Each jaw of an excavator grab is built round a cross member. It takes the twist from two levers in the middle and passes it to the side plates.

- Its axis lies 79 mm outward and 15 mm above the jaw's hinge axis.
- The levers are 20 mm plates that start 33 mm each side of the middle in one jaw and 39 mm in the other.
- Two hinge supports, 15 mm thick, start at 133 mm.
- The side plates' outer faces are 380 mm apart. The jaw's full width is 400 mm.
- If one jaw jams, the levers bring in 8.5 kNm, half to each side.
- The frame has ears of 41 mm radius round the hinge, and the member must pass them.
- All neighbours are weldable steel plates.
- Two to a grab, 300 a year, in mud and rubble.

Twist is the main load, and a round tube carries it best for its weight. A stock tube of S355, 60 mm outside and 40 mm inside, is sawn to 400 mm and needs no other work.

Half the jam load, 4.25 kNm, on a torsion modulus of 34,000 mm³ gives 125 MPa. With a 5 mm wall it would be 193 MPa, close to the steel's shear yield of about 205 MPa, so the wall is 10 mm.

The hinge is 80 mm away. Less the ear's 41 mm, that leaves room for a radius of 39 mm; the tube's 30 mm passes with 9 mm to spare.

At 400 mm it stands 10 mm out of each side plate, which gives room for a fillet weld all round on the outside. The plates slide over it and locate on its round surface.

The model, in CadQuery:

```python
"""Cross tube. Z is the tube's own axis, and z = 0 is one end; the jaw's middle is at z = 200."""

import cadquery as cq

WIDTH = 400
TUBE_D = 60
TUBE_WALL = 10

bore_d = TUBE_D - 2 * TUBE_WALL

result = cq.Workplane("XY").circle(TUBE_D / 2).circle(bore_d / 2).extrude(WIDTH)
```
